- Job: joins the elbow hinge of a wearable arm-measuring suit to the pivot in which the upper arm twists.
- Datum: the elbow hinge's axis; x runs up the arm.
- Hinge side: a flat tang, 6 mm thick and 14 wide, ends at x = 46.5. It has 3.2 mm holes at x = 34 and 42, and 2 mm dowel holes at x = 38, 4 mm to each side.
- Pivot side: two bearings, 8 mm bore, at x = 58.5–63.5 and 73.5–78.5. The sleeve round them begins at x = 58.
- The sleeve's stop lug fills x = 51–58 from radius 9.55 to 12.5. It allows 240° to a stop 4 mm wide.
- A 6 × 2.5 mm magnet must face a sensor board at x = 84, whose chip is 0.9 mm high.
- At full bend the forearm comes up to a plane through the hinge's axis, 16° from x.
- Load: 8 N m of bending. Indoors, near sweat. 40 a year.

The thin end decides the material. An 8 mm journal has a section modulus of 50 mm³, so 8 N m gives 159 MPa. Stainless 303 carries that, resists sweat and turns well.

It is one turned piece, 53.5 mm long, with an 18 mm body that passes under the lug with 0.55 mm to spare. A slot 6.05 mm wide and 18 deep takes the tang. Two dowels set the tang's angle and two M3 screws clamp it; a flat seats their heads, and the far cheek is threaded.

The body's end tapers from 18 to 16 mm at x = 29. There the limit plane is 29 × tan 16° = 8.3 mm off the centre line; the tapered end, at 8 mm, clears it, and a full 18 mm end would cross it.

A pressed 4 mm cross pin at x = 53.4 meets the lug. Behind the second bearing come an E-clip groove and the magnet's pocket. The end at x = 82.5 leaves 0.6 mm to the chip.

CAD program (build123d, mm):

```python
"""Elbow fork."""

from build123d import *

BEARING = (8, 16, 5)
CLIP = (6, 12, 0.7)
GROOVE_PLAY = 0.05
MAGNET = (6, 2.5)
GLUE_PLAY = 0.1
LEAD_IN = 0.3
DOWEL_PRESS = 0.02
CLOSE = {2: 2.2, 3: 3.2}
CROSS_PIN = 4
SHAFT_SHOULDER, SHAFT_NOSE = 10, 4  # of a twist pivot; the nose reaches past the last bearing
TANG_HOLES = (34, 42)
TANG_DOWEL, TANG_DOWELS = (2, 14), ((38, -4), (38, 4))  # pressed into the fork, they hold the tang's angle
SLEEVE_FROM_HINGE = 58
CROSS_PIN_AT = -4.6
FIRST_BEARING = 0.5
CARTRIDGE_LONG = 20
TWIST_SEAT = FIRST_BEARING + CARTRIDGE_LONG
FORK_D, FORK_FROM, FORK_SLOT_TO, FORK_SLOT, FORK_FLAT, FORK_TO = 18, 29, 47, 6.05, 7, 57.3
FORK_TIP = [(FORK_D / 2 - 1, FORK_FROM), (FORK_D / 2, FORK_FROM + 3)]  # tapered, so that it clears the forearm at a bent elbow
UPWARD, DOWNWARD = (Align.CENTER, Align.CENTER, Align.MIN), (Align.CENTER, Align.CENTER, Align.MAX)


def half_section(points, axis=Axis.Z):
    """The face to revolve, from (radius, place along the axis)."""
    corners = [(r, 0, h) if axis == Axis.Z else (h, r, 0) for r, h in points]
    return Face(Wire.make_polygon(corners))


def ring_points(bore, outside, start, end, edge=0.0):
    """Half section of a ring, its outer edges broken."""
    r = outside / 2
    rim = [(r - edge, start), (r, start + edge), (r, end - edge), (r - edge, end)] if edge else [(r, start), (r, end)]
    return [(bore / 2, start), *rim, (bore / 2, end)]


def shaft_nose(journal, clip, magnet, clip_at, end):
    """The end of the shaft: the E-clip's groove behind the last bearing, then the magnet's pocket."""
    r, groove, pocket, flank = journal / 2, clip[0] / 2, (magnet[0] + GLUE_PLAY) / 2, clip_at + clip[2] + GROOVE_PLAY
    return [(r, clip_at), (groove, clip_at), (groove, flank), (r, flank),
            (r, end - LEAD_IN), (r - LEAD_IN, end), (pocket, end), (pocket, end - magnet[1]), (0, end - magnet[1])]


def pin_hole(d):
    """The reamed hole into which a dowel is pressed."""
    return round(d - DOWEL_PRESS, 2)


def twist_journal(mouth):
    """From the shoulder on, the shaft that runs in a sleeve whose mouth is there."""
    return [(SHAFT_SHOULDER / 2, mouth + FIRST_BEARING), (BEARING[0] / 2, mouth + FIRST_BEARING), *shaft_nose(BEARING[0], CLIP, MAGNET, mouth + TWIST_SEAT, mouth + TWIST_SEAT + SHAFT_NOSE)]


def fork_room():
    """The slot, flat, screw holes and dowel holes that take a tang."""
    with BuildPart(mode=Mode.PRIVATE) as room:
        add([slab(0, FORK_SLOT_TO, -FORK_SLOT / 2, FORK_SLOT / 2), slab(0, FORK_SLOT_TO, FORK_FLAT, FORK_D)])
        with Locations(*[(x, 0, 0) for x in TANG_HOLES]):
            Cylinder(CLOSE[3] / 2, FORK_D, align=UPWARD)
            Cylinder(3 / 2, FORK_D, align=DOWNWARD)
        with Locations(*TANG_DOWELS):
            Cylinder(pin_hole(TANG_DOWEL[0]) / 2, FORK_D)
    return room.part


def slab(x0, x1, z0, z1):
    """All of a piece's width between these planes."""
    return Solid.make_box(x1 - x0, 80, z1 - z0, Plane((x0, -40, z0)))


with BuildPart() as fork:
    revolve(half_section([(0, FORK_FROM), *FORK_TIP, *ring_points(0, FORK_D, FORK_FROM, FORK_TO, 0.5)[3:5], (SHAFT_SHOULDER / 2, FORK_TO), *twist_journal(SLEEVE_FROM_HINGE)], Axis.X), Axis.X)
    with Locations((SLEEVE_FROM_HINGE + CROSS_PIN_AT, 0, 0)):
        Cylinder(pin_hole(CROSS_PIN) / 2, FORK_D + 2, mode=Mode.SUBTRACT)
    add(fork_room(), mode=Mode.SUBTRACT)

result = fork.part
```
